- Joins a moving table to its rail and belt, reaching round a fixed cover.
- Datum: x, y from its middle, z from the deck.
- Two rail blocks, 32 (x) by 42 (y): tops z = 22, centres x -10, y ±23, M3 on 25 (x) by 20 (y). Their rail: x -17.5 to -2.5, top z = 16.
- Belt clamp: top z = 22, M3 at x 18, y -1 and 19; its back rises to z = 26.5 over x 23.5 to 39.5, y -7 to 25.
- Switch flag: under z = 22, M3 at x 41, y -30.5 and -24.
- Cover: underside z = 28.5, skirts x ±55 to ±57.5 down to z = 16. Sill below: top z = 8.
- Table: underside z = 36, M4 at ±64, ±30; 4 mm dowels at ±64, 0.
- Pulleys, 22 mm, top z = 22.5, at x 19.5: their centres come to y ±57.
- 20 mm buffers at x -32, z 15.5 meet it at y ±49, 800 N; overrun 7 mm.
- Load 120 N down. 600 a year.

The only way from rail to table is the 8 mm slot between sill and skirt. So the section dips: a bridge on the blocks, walls down inside the cover, 6 mm arms out at z 9 to 15, and cheeks up to the table. It keeps at least 1 mm from sill, skirt and roof. Should one side take all 120 N, the arms see 120 x 15 / (88 x 6² / 6) = 3.4 MPa. The bridge sees more, as the window and the notches leave 29 mm of its length: 120 x 41 / (29 x 5.5² / 6) = 34 MPa. 6061-T6 yields at about 240 MPa.

The bridge is 5.5 mm thick, and its M3 heads sink 3 mm to pass under the cover. A window lets the belt clamp's back rise through it.

Strikers at both ends, 4.5 mm thick, hang from the bridge and meet the buffers at y ±49. The 800 N act 6.5 mm under the bridge and bend them with 800 x 6.5 / (26 x 4.5² / 6) = 59 MPa, which they hold. On overrun the pulleys would hit the ends, which lie only 2 mm away, so each end has a notch 24 mm wide and 11 mm deep.

I mill it from 6061 plate. The cheeks are 10.5 mm thick, enough for the table's M4 threads and dowels.

CAD program (CadQuery, mm):

```python
"""Saddle."""

import cadquery as cq


def pair(half, middle=0):
    return (middle - half, middle + half)


def grid(us, vs):
    return [(u, v) for u in us for v in vs]


CLEARANCE = {3: 3.4, 4: 4.5, 5: 5.5, 6: 6.6, 8: 9, 10: 11}
HEAD_ROOM = {3: 6.5, 4: 8, 5: 10, 6: 11, 8: 14}
DOWEL_TIGHT = 3.97
DOWEL_DEPTH = 7
GUIDE_Y = dict(holes=grid(pair(10), pair(12.5)))
BELT_PITCH = 3
CLAMP_Y = (-20, 5.5)
CLAMP_BACK_Y = (CLAMP_Y[0], -4)
CLAMP_SCREWS = grid(pair(10), [1.5])
Y_SKIRT_Z = 16
Y_RAIL_X = -10
Y_BELT_X = 19.5
Y_SENSOR_AT = (38, -292)
Y_BLOCKS = pair(23)
SADDLE_L, SADDLE_HALF, SADDLE_CHEEK, SADDLE_Z = 88, 69, 10.5, (9, 36)
BRIDGE_HALF, BRIDGE_WALL, BRIDGE_Z, BRIDGE_SEAT = 52, 6, (22, 27.5), 3
STRIKER_X, STRIKER_Y, STRIKER_R = -20, (44.5, 49), 4.5  # meets the buffers
PULLEY_NOTCH, SADDLE_CLAMP_Y = (24, 11), 3 * BELT_PITCH
SADDLE_WINDOW = (17, 37, 3)  # width, length and corner radius, for the belt clamp's back
TABLE_FLAG_HOLES = grid([3], (13.5, 20))
TABLE_SCREWS, SADDLE_DOWELS = grid(pair(64), pair(30)), grid(pair(64), [0])


def around(middles, spots):
    return [(a + u, b + v) for a, b in middles for u, v in spots]


def mirrored(half):
    """The corners of a section that is symmetric about u = 0."""
    return [*half, *[(-u, v) for u, v in half[::-1]]]


def plate(corners, z, inner):
    """A plate between two heights, with its inner corner rounded."""
    return (
        cq.Workplane("XY", origin=(0, 0, z[0]))
        .polyline(corners)
        .close()
        .extrude(z[1] - z[0])
        .edges(cq.selectors.NearestToPointSelector((*inner, sum(z) / 2)))
        .fillet(STRIKER_R)
    )


SADDLE_BLOCK_SCREWS = around(grid([Y_RAIL_X], Y_BLOCKS), [(v, u) for u, v in GUIDE_Y["holes"]])
SADDLE_CLAMP_SCREWS = [(Y_BELT_X - v, SADDLE_CLAMP_Y + u) for u, v in CLAMP_SCREWS]

cheek, wall, link = SADDLE_HALF - SADDLE_CHEEK, BRIDGE_HALF - BRIDGE_WALL, Y_SKIRT_Z - 1
half = [(wall, BRIDGE_Z[0]), (wall, SADDLE_Z[0]), (SADDLE_HALF, SADDLE_Z[0]), (SADDLE_HALF, SADDLE_Z[1]), (cheek, SADDLE_Z[1]), (cheek, link), (BRIDGE_HALF, link), (BRIDGE_HALF, BRIDGE_Z[1])]
saddle = cq.Workplane("XZ").polyline(mirrored(half)).close().extrude(SADDLE_L / 2, both=True)

for side in pair(1):
    root, tip, inside = side * SADDLE_L / 2, side * STRIKER_Y[1], side * STRIKER_Y[0]
    tab = [(-wall, 0), (-wall, tip), (STRIKER_X, tip), (STRIKER_X, root), (0, root), (0, 0)]
    saddle = saddle.union(plate(tab, BRIDGE_Z, (STRIKER_X, root)))
    striker = [(-BRIDGE_HALF, 0), (-BRIDGE_HALF, tip), (STRIKER_X, tip), (STRIKER_X, inside), (-wall, inside), (-wall, 0)]
    saddle = saddle.union(plate(striker, (SADDLE_Z[0], BRIDGE_Z[1]), (-wall, inside)))
    gusset = [(-cheek, 0), (-cheek, root), (-BRIDGE_HALF, root), (-BRIDGE_HALF, tip), (-wall, tip), (-wall, 0)]
    saddle = saddle.union(plate(gusset, (SADDLE_Z[0], link), (-BRIDGE_HALF, root)))

notches = (
    cq.Workplane("XY")
    .pushPoints(grid([Y_BELT_X], pair(SADDLE_L / 2)))
    .rect(PULLEY_NOTCH[0], 2 * PULLEY_NOTCH[1])
    .extrude(SADDLE_Z[1])
    .edges("|Z")
    .fillet(8.5)
)
w, length, r = SADDLE_WINDOW
window = (
    cq.Workplane("XY")
    .center(Y_BELT_X - sum(CLAMP_BACK_Y) / 2, SADDLE_CLAMP_Y)
    .rect(w, length)
    .extrude(BRIDGE_Z[1])
    .edges("|Z")
    .fillet(r)
)
saddle = saddle.cut(notches).cut(window)

bridge_top = cq.Workplane("XY", origin=(0, 0, BRIDGE_Z[1]))
cheek_top = cq.Workplane("XY", origin=(0, 0, SADDLE_Z[1]))
saddle = (
    saddle.copyWorkplane(bridge_top)
    .pushPoints(SADDLE_BLOCK_SCREWS + SADDLE_CLAMP_SCREWS)
    .cboreHole(CLEARANCE[3], HEAD_ROOM[3], BRIDGE_SEAT, BRIDGE_Z[1] - BRIDGE_Z[0])
    .copyWorkplane(bridge_top)
    .pushPoints(around([(Y_SENSOR_AT[0], -SADDLE_L / 2)], TABLE_FLAG_HOLES))
    .hole(3, BRIDGE_Z[1] - BRIDGE_Z[0])
    .copyWorkplane(cheek_top)
    .pushPoints(TABLE_SCREWS)
    .hole(4, 9)
    .copyWorkplane(cheek_top)
    .pushPoints(SADDLE_DOWELS)
    .hole(DOWEL_TIGHT, DOWEL_DEPTH)
)

result = saddle
```
